Background: the iron core of a small servo motor is a 47.6 mm stack of identical sheets, bonded together. The yearly need is 2,720,000 sheets. Datum for all sizes is the axis.

Requirements:
- Slide into a 56 mm housing bore, to be bonded there.
- Surround a rotor of 30.3 mm over its binding, with eight poles. The field in the gap peaks at 0.9 T and alternates at 400 Hz.
- Carry twelve coils, one round each tooth, 47 turns of 0.5 mm wire, between radii 17.2 and 24.1 mm. They are wound in place by a 1.5 mm needle that enters from the bore.
- Leave room for 0.2 mm paper in each slot.
- Locate the end insulators by three 1.4 mm pegs at radius 25.8 mm, at 0, 120 and 240°, each behind a tooth.

At 400 Hz eddy losses matter, so I take thin silicon steel, 0.35 mm M270-35A, with a bonding varnish. Millions of equal sheets justify a progressive carbide die.

Each sheet is one closed ring. It stays round without joints, but the needle must get in, so the slots open by 2 mm, a quarter of a millimetre clear on each side of it.

The bore is 31 mm, which leaves 0.35 mm of air round the rotor. Teeth are 4.2 mm wide. Each gathers the field of an 8.1 mm pitch: 0.9 x 8.1 x 0.83 / 4.2 = 1.4 T, below saturation, and the rest of the pitch is left for copper. Behind the slots at least 2.5 mm of ring carries the flux round.

The outside is 55.97 mm, a slip fit for the adhesive. The three 1.6 mm peg holes sit behind teeth, where the ring is deepest.

The model, in build123d:

```python
"""Stator lamination."""

from math import cos, radians, sin
from build123d import *

SHEET = 0.35
STATOR_D, STATOR_BORE = 55.97, 31                   # a bonded slip fit: the housing's corners are too thin for a shrink fit
TEETH = 12
TOOTH_W = 4.2
TOOTH_PITCH = 360 / TEETH
SLOT_OPEN, TIP_R, SHOULDER_R, SLOT_FLOOR_R, SLOT_CORNER_R = 2, 16.4, 16.9, 24.6, 0.5
PEG_R = 25.8
PEG_HOLE = 1.6
PEGS = 3


def polar(r, angle):
    return r * cos(radians(angle)), r * sin(radians(angle))


PEG_SPOTS = [polar(PEG_R, k * 360 / PEGS) for k in range(PEGS)]


def slot_side():
    """One side of the slot that lies along x: tooth tip, shoulder and floor corner."""
    on_flank = [Vector(r, -TOOTH_W / 2).rotate(Axis.Z, TOOTH_PITCH / 2) for r in (SHOULDER_R, SLOT_FLOOR_R)]
    return [(TIP_R, SLOT_OPEN / 2), *((p.X, p.Y) for p in on_flank)]


SLOT_APEX = (SLOT_FLOOR_R / cos(radians(TOOTH_PITCH / 2)), 0)


def slot_outline():
    side = [(STATOR_BORE / 2 - 1, SLOT_OPEN / 2), *slot_side()]
    with BuildSketch() as slot:
        Polygon(*[(x, -y) for x, y in side], SLOT_APEX, *side[::-1], align=None)
        fillet([v for v in slot.vertices() if v.X > TIP_R + 0.1], SLOT_CORNER_R)
    return slot.sketch


with BuildPart() as lamination:
    with BuildSketch():
        Circle(STATOR_D / 2)
        Circle(STATOR_BORE / 2, mode=Mode.SUBTRACT)
        with PolarLocations(0, TEETH, TOOTH_PITCH / 2):
            add(slot_outline(), mode=Mode.SUBTRACT)
        with Locations(*PEG_SPOTS):
            Circle(PEG_HOLE / 2, mode=Mode.SUBTRACT)
    extrude(amount=SHEET)

result = lamination.part
```
